On a 14 mm motor shaft with a 5 mm key, 16.3 mm over bore and keyway, this part turns at 3,000 rpm and bends a flexible ball bearing into an oval, 0.265 mm out on one axis and in on the other. The bearing's inner race is the datum: bore 45.21 mm, 6.35 mm wide, its input face at 0, its outer land 48.6 mm across while round. The bearing has 0.02 mm of radial play as sold, which must vanish. A puller needs four M4 threads on a 32 mm circle, at 45 degrees to the key. Screw heads lie 18.5 mm below the datum. Crashes bring 2.5 N m and an estimated push of 240 N along the axis. The shop grinds round and flat faces only, and makes 5,000 a year.

Since ovals cannot be ground here, the cam is turned from tempered 42CrMo4 bar, and its oval is fine milled in the same set-up that bores the shaft hole. That keeps the two lobes equally far from the axis. The keyway is broached.

The seat's half axes are 22.35 and 22.88 mm, a mean diameter of 45.23 mm. The 0.02 mm of interference takes up the bearing's play. It stretches the race by 210,000 × 0.02 / 45.21 = 93 MPa and grips it against the push along the axis.

The seat is as wide as the race, 6.35 mm. Below it a round shoulder, 2.65 mm thick, stops the race. It is 48 mm across, just inside the race's land, which measures 48.07 mm at the short axis. The keyway points along the short axis. The M4 threads go right through the 9 mm body.

CAD program (build123d, mm):

```python
"""Cam.

Through the ball bearing it bends the toothed cup of a strain wave gear into a ring, the spline, that has two teeth more.
z = 0 is the cam's underside, 9 below the input face of the bearing's inner race; the input side is up.
"""

import math
from build123d import *

EDGE = 0.3  # broken edges
CUP_TEETH = 240
SPLINE_TEETH = CUP_TEETH + 2
MODULE = 0.265
WAVE = MODULE * (SPLINE_TEETH - CUP_TEETH) / 2  # the cam lifts the cup so far at its long axis, and lets it in as far at the short one
BEARING_BORE = 45.21
INNER_W = 6.35
BEARING_PLAY = 0.02  # radial, as sold; the fit on the cam takes it up, so that the balls pass on the whole lift
CAM_SEAT_D = BEARING_BORE + BEARING_PLAY  # mean of the oval; this press fit stretches the race by 93 MPa, and holds twice the 240 N with which the cup pushes at the momentary torque
CAM_H, CAM_SHOULDER_D = 9, 48
CAM_SHOULDER_H = CAM_H - INNER_W
CAM_BORE, KEY_W, KEY_OVER = 14, 5, 16.3  # H7, for a 14 mm motor shaft with a DIN 6885 key 5 x 5
CAM_PCD, CAM_HOLES, CAM_THREAD, CAM_CSK = 32, 4, 4, 5.2
UP = (Align.CENTER, Align.CENTER, Align.MIN)


def rims(builder, *corners):
    """The circular edges about the axis at these (diameter, height) corners."""
    circles = [e for e in builder.edges().filter_by(GeomType.CIRCLE) if math.hypot(e.arc_center.X, e.arc_center.Y) < 1e-4]
    return [e for e in circles for d, z in corners if abs(2 * e.radius - d) < 1e-4 and abs(e.arc_center.Z - z) < 1e-4]


def underside(z):
    """A face at height z that looks down."""
    return Plane(origin=(0, 0, z), x_dir=(1, 0, 0), z_dir=(0, 0, -1))


def oval(d):
    """Half axes along x and y of a circle that the cam has bent."""
    return d / 2 - WAVE, d / 2 + WAVE


with BuildPart() as cam:
    Cylinder(CAM_SHOULDER_D / 2, CAM_SHOULDER_H, align=UP)
    chamfer(rims(cam, (CAM_SHOULDER_D, 0)), EDGE)
    with BuildSketch(Plane.XY.offset(CAM_SHOULDER_H)):
        Ellipse(*oval(CAM_SEAT_D))
    extrude(amount=INNER_W)
    chamfer(cam.edges().group_by(Axis.Z)[-1], EDGE)
    for face in (Plane.XY.offset(CAM_H), underside(0)):
        with Locations(face):
            CounterSinkHole(CAM_BORE / 2, CAM_BORE / 2 + EDGE, CAM_H / 2, 90)
            with PolarLocations(CAM_PCD / 2, CAM_HOLES, 180 / CAM_HOLES):
                CounterSinkHole(CAM_THREAD / 2, CAM_CSK / 2, CAM_H / 2, 90)
    Box(KEY_OVER - CAM_BORE / 2, KEY_W, CAM_H, align=(Align.MIN, Align.CENTER, Align.MIN), mode=Mode.SUBTRACT)

result = cam.part
```
